- Middle frame of a folding quadcopter; 100,000 a year. Datum: body centre, y to nose, z from ground, mm.
- Lid: rim z 23.5, 67 wide, wall 1.0; bosses (±19, ±38) end z 24.6. Two slanted windows a side, 10.9 long, start at y -16.3 and -2.8 at x ±29.7, sills z 25.6; this piece backs them in black.
- Belly: rim z 14.4; screws (±11.5, ±54).
- Arms: 7.9 journals at (±25.6, ±54), to z 21.5, with 8 x 1 O-rings on seats at z 13.52. Swing: front 108°, rear 97°. Journal discs have 3 wide stop lugs and a tooth of 8.75 radius, z 22.4 to 23.4.
- Folded arm tips and propellers: |x| over 12.3 (11.9 at y 1), |y| under 45, to z 21.
- Flight board: underside z 20; screws (±12.6, -64.4), (0, -32.8), (0, -24.4), (0, 9). Its battery header, 8 x 3.6 at (0, -28.6), reaches through the floor; power switch (0, -18.6). Video board: z 17, y 46.
- Camera trunnions: 2.5 diameter, y 65.3, z 20.55. Holder 10.4 wide and high, tilts 45° down; fingers of the lid close its saddles.
- Tail lens 48 wide; nose lenses 11 wide at x ±15.5.
- Each arm lifts 0.36 N at 44.5 and must stay open against 3.2 mN m.

Everything mounts on this piece, so it is one ABS moulding with 0.95 mm walls. A narrow trough carries the boards. On both sides a roof at z 22 passes 1 mm above the stowed propellers.

Each pivot is a pillar bored 8.1 mm for the 7.9 mm journal. An arm's 0.36 N x 44.5 mm = 16 N mm becomes about 2.3 N at each end of the 7.1 mm bore. The O-ring lies in a gland that leaves 0.88 mm for its 1.0 mm cord.

To hold the arms open, an upright leaf stands on a foot freed by a slit in the floor. The tooth bends it 8.75 - 7.7 = 1.05 mm. Leaf and foot are 1.1 mm thick, and the leaf tapers from 9 to 2 mm wide so that stress spreads along it. The ends of the gaps in each pillar's rim are the arm's stops.

Lips reach 0.9 mm into lid and belly and line up the seams. The camera's saddles are open above, so the mould draws straight. Solid blocks under the four window pockets would be 2.55 mm thick against 0.95 mm walls, and would sink where they show. So each has a groove from below, 0.7 mm wide and 2.6 mm deep, which leaves 0.9 to 1 mm on either side and 1 mm under the sill. Up to z 23.5 the block also runs into the outer rim, and up to 1.8 mm would stay solid there; so the lowest 0.6 mm of the groove is 1.4 mm wide, with nearly all of the extra toward the rim, which leaves the rim about 0.9 mm.

The model, in FreeCAD:

```python
"""Deck."""

import math
import FreeCAD as App
import Part
from FreeCAD import Vector

WALL = 0.95
LID_WALL = 1.0
DRAFT = 1.0
RIB_DRAFT = 0.6
LEAD_IN = 0.3
BODY_PILOT, BODY_CLEAR, BODY_WELL, BODY_BOSS, WELL_OUTSIDE = 1.35, 1.9, 3.7, 3.5, 5.6
SMALL_SCREW_LENGTH = 5
SMALL_PILOT = 1.1
SMALL_BOSS = 3.1
DECK_Z = 14.4
ROOF_Z = 22.0
RIM_Z = 23.5
TOP_Z = 32.0
FLOOR_Z = DECK_Z + WALL
RIM = [(0, -76, 145), (30, -71, 6.5), (33.5, -46, 150), (33.5, 50, 100), (29.8, 72, 4)]
SHOULDER = [(0, -70.9, 200), (25, -68.6, 5), (30, -40, 120), (30, 36, 160), (25, 71.4, 3)]
CREST = [(0, -65.2, 260), (17.5, -64.4, 3.5), (22, -40, 100), (22, 26, 160), (14, 70.6, 2.5)]
SKIRT = [(0, -74.8, 130), (28.4, -69.9, 7), (31.8, -46, 130), (31.8, 50, 100), (28.6, 71.4, 4.5)]
SEAM = [(0, -73, 110), (26, -68.2, 8), (30, -46, 110), (30, 50, 90), (27, 71.2, 5)]
EDGE_Z = 24.8
SHOULDER_Z = 28.5
CREST_Z = 32.5
SKIRT_Z = 18.0
DECK_INSET = 0.3
CROWN_Y, CROWN_ALONG, CROWN_ACROSS = -8, 950, 720  # the lid's highest place and its two radii
KEEL, RECESS_Y, RECESS_CORNER = 10.75, 47.3, 4  # waist that the folded arms lie against
KEY_Y = -21.1
WINDOW_X, WINDOW_SILL_X, WINDOW_SILL_Z, WINDOW_LENGTH, WINDOW_SLANT = 29.7, 32.35, 25.6, 10.9, 1.3
WINDOW_Y = (-16.3, -2.8)
LID_SCREWS = [(sx * 19, sy * 38) for sx in (1, -1) for sy in (1, -1)]
LID_REST_X, LID_REST_Y, LID_REST_GAP = 11.6, 4, 0.15
LID_SCREW_Z = ROOF_Z + 1.6
LID_BOSS_Z = LID_SCREW_Z + 1.0
LIP, LIP_T, LIP_PLAY = 0.9, 1.1, 0.1  # reach into the next shell, thickness, play
LID_LIPS = [(20, (-45, -18)), (20, (13, 45)), (26, (-80, -62)), (23.5, (63, 80))]  # from this x outward, between these y
BELLY_LIPS = [(-45, -36), (33, 45)]
KEEPER_Y, KEEPER_W, KEEPER_LAP = (-31, -7, 22), 1.4, 1.4
STRIP_HALF = 24
STRIP_Z0 = 20.0
EAR_Y = -68.8
FIN_WALL_Y = -65.2
BELLY_SCREWS = [(sx * 11.5, sy * 54) for sx in (1, -1) for sy in (1, -1)]
SPIGOT = 0.8
PIVOT_X, PIVOT_Y, SWEEP = 25.6, 54, 9
FOLD = {1: 108, -1: 97}  # the front arms go in first and lie further inboard
CORNERS = {"front right": (1, 1), "front left": (-1, 1), "rear left": (-1, -1), "rear right": (1, -1)}
PILLAR_D, PIVOT_BORE, PIVOT_PLAY, PIVOT_TAPER, SEAT_Z = 12.2, 8.1, 0.2, 0.7, 21.5
DISC_D = 8.8
DISC_T = 1.9
SHORT_LUG_R = 5.4
LUG_W = 3.0
PILLAR_FLARE = 3.3
TOOTH_T = 1.0
LEAF_R, LEAF_T, LEAF_W, LEAF_TIP_W, LEAF_EDGE, LEAF_ASIDE, LEAF_FOOT, LEAF_SLIT = 7.7, 1.1, 9, 2, 0.45, 0.2, 3.6, 1.0
LEAF_X, LEAF_Y, TOOTH_Z = PIVOT_X - LEAF_R, PIVOT_Y + LEAF_ASIDE, SEAT_Z + DISC_T - TOOTH_T
RING_CORD = 1.0
RING_SQUEEZE = 0.12
GLAND_D = 10.4
GLAND_GAP = 0.2
ROOT_TOP = DECK_Z - RING_CORD + RING_SQUEEZE
POWER_Y = -28.6
POWER_BODY = (8, 3.6)
BOARD_Z = 20.0
BOARD_SCREWS = [(12.6, -64.4), (-12.6, -64.4), (0, POWER_Y - 4.2), (0, POWER_Y + 4.2), (0, 9)]  # two of them hold the battery header
BOARD_REST_Y = 27
SWITCH_Y = KEY_Y + 2.5
WIFI, WIFI_Y, WIFI_Z = (16, 22, 0.8), 46, 17.0
CAMERA_Y = 65.3
HOLDER = 10.4
TILT = 45
CAMERA_Z = FLOOR_Z + HOLDER / 2
TRUNNION_D = 2.5
SADDLE_X = HOLDER / 2 + 0.8 * RING_CORD
CAMERA_GAP = HOLDER / 2 + 0.4
LAMP_X = 15.5
LAMP_Z = 21.6
LAMP_W = 11
LAMP_H = 3.6
LAMP_Y = 70.3


def tan(angle):
    return math.tan(math.radians(angle))


def outline(corners, inset=0.0, z=0.0):
    """A face inside anticlockwise corners (x, y, radius), drawn in by inset."""
    points, arcs = [Vector(x, y, z) for x, y, _ in corners], []
    for k, point in enumerate(points):
        come, go = (point - points[k - 1]).normalize(), (points[(k + 1) % len(points)] - point).normalize()
        turn = math.atan2(come.cross(go).z, come.dot(go))
        side, inward = math.copysign(1, turn), Vector(0, 0, 1).cross(come + go).normalize()
        point = point + inward * (inset / math.cos(turn / 2))
        radius = max(corners[k][2] - side * inset, min(corners[k][2], 0.3))
        reach = radius * math.tan(abs(turn) / 2)
        arcs.append((point - come * reach, point + inward * (side * radius * (1 / math.cos(turn / 2) - 1)), point + go * reach))
    edges = []
    for arc, following in zip(arcs, arcs[1:] + arcs[:1]):
        if (arc[0] - arc[2]).Length > 1e-6:
            edges.append(Part.Arc(*arc).toShape())
        edges.append(Part.LineSegment(arc[2], following[0]).toShape())
    return Part.Face(Part.Wire(edges))


def both_sides(half):
    return half + [(-x, y, r) for x, y, r in reversed(half) if x]


def lofted(faces, ruled=False):
    return Part.makeLoft([face.OuterWire for face in faces], True, ruled, False, 8)


def hull(*levels):
    """A smooth body through levels (half plan, inset, z)."""
    return lofted([outline(both_sides(half), inset, z) for half, inset, z in levels])


def prism(corners, z0, z1, draft=0.0, inset=0.0):
    """The outline at z0, narrowing by its draft toward z1."""
    if not draft:
        return outline(corners, inset, z0).extrude(Vector(0, 0, z1 - z0))
    return lofted([outline(corners, inset, z0), outline(corners, inset + abs(z1 - z0) * tan(draft), z1)], True)


def block(xs, ys, z0, z1, draft=0.0, radius=0):
    (x0, x1), (y0, y1) = sorted(xs), sorted(ys)
    return prism([(x0, y0, radius), (x1, y0, radius), (x1, y1, radius), (x0, y1, radius)], z0, z1, draft)


def about(middle, width):
    return middle - width / 2, middle + width / 2


def post(at, d, z0, z1, draft=0.0):
    """A boss or core pin of diameter d at z0, narrowing by its draft toward z1."""
    base, way, high = Vector(at[0], at[1], z0), Vector(0, 0, math.copysign(1, z1 - z0)), abs(z1 - z0)
    if draft:
        return Part.makeCone(d / 2, d / 2 - high * tan(draft), high, base, way)
    return Part.makeCylinder(d / 2, high, base, way)


def bore(at, d, z0, z1, draft=0.0, lead=LEAD_IN):
    """A hole with a lead-in chamfer at its mouth, z0."""
    return post(at, d, z0, z1, draft).fuse(post(at, d + 2 * lead, z0, z0 + math.copysign(lead + 0.1, z1 - z0), 45))


def heading(sx, sy):
    return math.degrees(math.atan2(sy * tan(SWEEP), sx))


def at_arm(shape, sx, sy):
    place = App.Placement(Vector(sx * PIVOT_X, sy * PIVOT_Y, 0), App.Rotation(Vector(0, 0, 1), heading(sx, sy)))
    return shape.transformed(place.toMatrix())


def fold_angle(sx, sy):
    return -sx * sy * FOLD[sy]


def crown(depth):
    """All that lies under the lid's doubly curved top, lowered by depth."""
    top, half = TOP_Z - depth, 40
    edge = top - half**2 / (2 * CROWN_ACROSS)
    left, right = Vector(-half, CROWN_Y, edge), Vector(half, CROWN_Y, edge)
    arc = Part.Arc(left, Vector(0, CROWN_Y, top), right).toShape()
    rest = Part.makePolygon([right, Vector(half, CROWN_Y, 10), Vector(-half, CROWN_Y, 10), left])
    profile = Part.Face(Part.Wire([arc] + rest.Edges))
    centre, axis = Vector(0, CROWN_Y, TOP_Z - CROWN_ALONG), Vector(1, 0, 0)
    profile.rotate(centre, axis, -6)
    return profile.revolve(centre, axis, 12)


def lid_body():
    """The lid's skin."""
    edge = (RIM, 0.05, EDGE_Z)
    bevel = hull(edge, (SHOULDER, 0, SHOULDER_Z), (CREST, 0, CREST_Z))
    return bevel.common(crown(0)).fuse(hull((RIM, 0, RIM_Z), edge))


def window(side, y, x0, x1, z0, z1, short=0.0, draft=0.0):
    """A slanted window of the lid's side between x0 and x1."""
    y0, y1 = [y + (x - WINDOW_X) * WINDOW_SLANT for x in (x0, x1)]
    corners = [(x0, y0 + short), (x1, y1 + short), (x1, y1 + WINDOW_LENGTH - short), (x0, y0 + WINDOW_LENGTH - short)]
    return prism([(side * x, along, 0) for x, along in corners[::side]], z0, z1, draft)


def recess(side, grow, z1):
    """The room for the folded arms and propellers of one side."""
    corners = [(KEEL, -RECESS_Y, RECESS_CORNER), (50, -RECESS_Y, 0), (50, RECESS_Y, 0), (KEEL, RECESS_Y, RECESS_CORNER)]
    return prism([(side * x, y, r) for x, y, r in corners[::side]], DECK_Z - 1, z1, DRAFT, -grow - tan(DRAFT))


def deck_body(depth=0.0):
    """The deck's skin without its pillars, or the room that lies depth inside it."""
    body = hull((SEAM, depth * 0.75, DECK_Z + depth), (SKIRT, depth, SKIRT_Z + 0.25 * depth), (RIM, DECK_INSET + depth, RIM_Z + 0.1 * depth))
    return body.cut([recess(side, depth, ROOF_Z + depth) for side in (1, -1)])


def lug_room(sx, sy):
    """What the disc and its two lugs sweep; the two teeth of the sleeve that it leaves are the arm's stops."""
    turn, way = fold_angle(sx, sy), -sx * sy
    ends = [App.Rotation(Vector(0, 0, 1), angle).multVec(Vector(x, side * LUG_W / 2, 0))
            for angle, x, side in ((0, 0, way), (0, -9, way), (turn / 2, -12, 0), (turn, -9, -way), (turn, 0, -way))]
    sector = prism([(end.x, end.y, 0) for end in ends[::way]], SEAT_Z, TOP_Z)
    opposite = sector.copy()
    opposite.rotate(Vector(0, 0, 0), Vector(0, 0, 1), 180)
    return post((0, 0), DISC_D + 0.3, SEAT_Z, TOP_Z).fuse([sector, opposite])


def sleeve(sx, sy):
    """The bearing of an arm's journal."""
    return at_arm(post((0, 0), PILLAR_D - 0.2, DECK_Z + WALL / 2, SEAT_Z + DISC_T, DRAFT).cut(lug_room(sx, sy)), sx, sy)


def at_corners(shape):
    """A feature of the front right corner, and its three mirror images."""
    front = [shape, shape.mirror(Vector(0, 0, 0), Vector(1, 0, 0))]
    return front + [each.mirror(Vector(0, 0, 0), Vector(0, 1, 0)) for each in front]


def click_leaf():
    """A tapered upright leaf on a foot that bends with it."""
    def level(z, width, lead=0.0):
        lean = (z - DECK_Z - LEAF_T) * tan(0.5)
        (x0, x1), (y0, y1), radius = (LEAF_X - LEAF_T + lean, LEAF_X - lean + 0.05), about(LEAF_Y, width), LEAF_EDGE
        return outline([(x0, y0, radius), (x1, y0, radius), (x1, y1, radius), (x0, y1, radius)], lead, z)

    top = SEAT_Z + DISC_T
    leaf = lofted([level(DECK_Z + WALL, LEAF_W - 0.1), level(TOOTH_Z - 0.1, LEAF_TIP_W), level(top, LEAF_TIP_W), level(top + 0.4, LEAF_TIP_W, 0.15)], True)
    foot = block((LEAF_X - 2 * LEAF_FOOT, LEAF_X + 0.1), about(LEAF_Y, LEAF_W), DECK_Z + WALL / 2, DECK_Z + LEAF_T)
    return leaf.fuse(foot)


def click_slit():
    root = LEAF_X - LEAF_FOOT
    around = block((root, LEAF_X + 0.1 + LEAF_SLIT), about(LEAF_Y, LEAF_W + 2 * LEAF_SLIT), DECK_Z, FLOOR_Z + 0.1, radius=0.4)
    return around.cut(block((root - 1, LEAF_X + 0.1), about(LEAF_Y, LEAF_W), DECK_Z, FLOOR_Z + 0.1))


def lid_lips():
    """They stand inside the lid's rim, along both sides and in the four corners."""
    inset, top = LID_WALL + LIP_PLAY, RIM_Z + LIP
    ring = prism(both_sides(RIM), DECK_Z, top, inset=inset).cut(prism(both_sides(RIM), top, DECK_Z, RIB_DRAFT, inset + LIP_T))
    spans = [block((s * x, s * 40), ys, DECK_Z if x > 20 else ROOF_Z + WALL / 2, top + 1, RIB_DRAFT) for x, ys in LID_LIPS for s in (1, -1)]
    within = deck_body(WALL / 2).fuse(block((-40, 40), (-80, 80), RIM_Z - 0.5, top + 1))
    return [ring.common(span).common(within) for span in spans]


def belly_lips():
    """Lips inside the belly's rim at tail, waist and nose, and keepers outside its waist beside the battery."""
    low, side, tail, nose = DECK_Z - LIP, KEEL - WALL - LIP_PLAY, FIN_WALL_Y + WALL + LIP_PLAY, SEAM[-1][1] - WALL - 3 * LIP_PLAY
    lips = [block(about(0, 30), (tail, tail + LIP_T), DECK_Z, low, 5)]
    for s in (1, -1):
        lips += [block((s * side, s * (side - LIP_T)), ys, DECK_Z, low, 5) for ys in BELLY_LIPS]
        lips.append(block((s * 8, s * 20), (nose, nose - LIP_T), DECK_Z, low, 5))
        for y in KEEPER_Y:
            rib = block((s * (KEEL - WALL / 2), s * (KEEL + KEEPER_W)), about(y, KEEPER_W), ROOF_Z + WALL / 2, DECK_Z - KEEPER_LAP, RIB_DRAFT)
            lips.append(rib.cut(block(about(0, 2 * KEEL + LIP_PLAY), about(y, 4), DECK_Z, 0, -8)))
    return lips


def deck_notches():
    """For the tail strip and the nose lenses."""
    lamps = [block(about(s * LAMP_X, LAMP_W + 0.2), (LAMP_Y - 0.05, 80), LAMP_Z - LAMP_H / 2 - 0.05, TOP_Z, -DRAFT) for s in (1, -1)]
    return [block(about(0, 2 * STRIP_HALF + 0.2), (-80, EAR_Y - 0.05), STRIP_Z0 - 0.05, TOP_Z, -DRAFT), *lamps]


DECK_VENTS = [(about(0, 13), about(y, length)) for y, length in ((-42, 12), (-5, 19), (23, 19), (-56, 12))]
CAMERA_SILL = CAMERA_Y - HOLDER / 2 * tan(TILT / 2)  # the holder rests on this edge at both ends of its tilt


def make_deck():
    pivots = [(sx * PIVOT_X, sy * PIVOT_Y) for sx, sy in CORNERS.values()]
    base, roof = DECK_Z + WALL / 2, ROOF_Z + WALL / 2
    deck = deck_body()
    # Each pillar ends below in the wall of its O-ring's gland
    deck = deck.fuse([post(at, PILLAR_D, ROOT_TOP + GLAND_GAP, RIM_Z, -PILLAR_FLARE) for at in pivots])
    deck = deck.cut([post(at, GLAND_D, DECK_Z, ROOT_TOP, -DRAFT) for at in pivots])
    deck = deck.cut(deck_body(WALL))
    deck = deck.fuse([sleeve(*corner) for corner in CORNERS.values()])
    deck = deck.cut(at_corners(click_slit()))
    deck = deck.fuse(at_corners(click_leaf()))
    deck = deck.fuse(lid_lips())
    deck = deck.fuse(belly_lips())
    deck = deck.cut([bore(at, PIVOT_BORE, DECK_Z, SEAT_Z, PIVOT_TAPER, 0.2) for at in pivots])
    pocket = post((0, 0), 2 * (SHORT_LUG_R + PIVOT_PLAY), SEAT_Z, TOP_Z)
    deck = deck.cut([at_arm(lug_room(*corner).common(pocket), *corner) for corner in CORNERS.values()])
    # Black pockets in the lid's windows
    under_lid = lid_body().fuse(block((-40, 40), (-40, 40), roof, RIM_Z + 0.5))
    for side in (1, -1):
        for y in WINDOW_Y:
            deck = deck.fuse(window(side, y, WINDOW_X + 0.04, WINDOW_SILL_X - 0.06, roof, TOP_Z, 0.08, DRAFT).common(under_lid))
            deck = deck.cut(window(side, y, WINDOW_X + 1.25, 35, WINDOW_SILL_Z, TOP_Z, 1.7, -DRAFT))
            # Groove from below against sink marks, with a wider mouth where the block runs into the rim
            deck = deck.cut([window(side, y, WINDOW_X + 1.0, WINDOW_X + 1.7, ROOF_Z, WINDOW_SILL_Z - 1, 1.7, DRAFT),
                             window(side, y, WINDOW_X + 0.95, WINDOW_X + 2.35, ROOF_Z, ROOF_Z + 0.6, 1.6, DRAFT)])
    # Cups for the lid's screws, bosses for the belly's and the board's
    deck = deck.fuse([post(at, WELL_OUTSIDE, roof, LID_BOSS_Z + SPIGOT) for at in LID_SCREWS])
    deck = deck.fuse([post(at, BODY_BOSS, BOARD_Z - 2, DECK_Z - SPIGOT, -RIB_DRAFT) for at in BELLY_SCREWS])
    deck = deck.fuse([post(at, SMALL_BOSS, BOARD_Z, base, -DRAFT) for at in BOARD_SCREWS])
    # Post under the switch, ribs under the front sockets and under the Wi-Fi board
    deck = deck.fuse(post((0, SWITCH_Y), 1.6, BOARD_Z, base, -DRAFT))
    deck = deck.fuse([block((s * 7.2, s * (KEEL - WALL / 2)), about(BOARD_REST_Y, WALL), BOARD_Z, base, -RIB_DRAFT) for s in (1, -1)])
    deck = deck.fuse([block(about(x, WALL), about(WIFI_Y, WIFI[1] - 2), WIFI_Z, base) for x in (-5, 0, 5)])
    for at in LID_SCREWS:
        deck = deck.cut([post(at, BODY_WELL, ROOF_Z, LID_SCREW_Z), post(at, BODY_CLEAR, ROOF_Z, TOP_Z), bore(at, BODY_WELL, LID_BOSS_Z + SPIGOT, LID_BOSS_Z)])
    deck = deck.cut([bore(at, BODY_PILOT, DECK_Z - SPIGOT, BOARD_Z) for at in BELLY_SCREWS])
    deck = deck.cut([bore(at, SMALL_PILOT, BOARD_Z, BOARD_Z - SMALL_SCREW_LENGTH) for at in BOARD_SCREWS])
    deck = deck.cut([block(xs, ys, DECK_Z, FLOOR_Z + 0.1, radius=2) for xs, ys in DECK_VENTS])
    deck = deck.cut(block(about(0, POWER_BODY[0] + 0.6), about(POWER_Y, POWER_BODY[1] + 0.6), DECK_Z, FLOOR_Z + 0.1, radius=0.3))
    lid_room, wall_middle = crown(LID_WALL + LID_REST_GAP), deck_body(WALL / 2)
    for s in (1, -1):
        # Rib that backs the lid's middle against a hand's grip
        deck = deck.fuse(block(about(s * LID_REST_X, 1.2), about(LID_REST_Y, 6), roof, TOP_Z, RIB_DRAFT).common(lid_room))
        # Ribs behind the ears of the tail strip and posts behind the flanges of the nose lenses
        deck = deck.fuse(block((s * (STRIP_HALF - 1), s * 30), (EAR_Y + 0.1, EAR_Y + 0.1 + WALL), RIM_Z - 0.3, base, -RIB_DRAFT).common(wall_middle))
        deck = deck.fuse([post((s * LAMP_X + k * (LAMP_W / 2 - 0.5), LAMP_Y - 1.95), 1.6, RIM_Z - 0.3, base, -RIB_DRAFT) for k in (1, -1)])
        # Saddles of the camera
        deck = deck.fuse(block((s * SADDLE_X, s * (SADDLE_X + WALL)), about(CAMERA_Y, TRUNNION_D + 3.6), CAMERA_Z + 2.4, base, -RIB_DRAFT))
    deck = deck.cut([Part.makeCylinder((TRUNNION_D + 0.15) / 2, 16, Vector(-8, CAMERA_Y, CAMERA_Z), Vector(1, 0, 0)),
                     block((-8, 8), about(CAMERA_Y, TRUNNION_D + 0.15), CAMERA_Z, TOP_Z)])
    deck = deck.cut(block(about(0, 2 * CAMERA_GAP), (CAMERA_SILL, 80), DECK_Z, TOP_Z, -RIB_DRAFT))
    deck = deck.cut(deck_notches())
    return deck.removeSplitter()


result = make_deck()
Part.show(result)
```
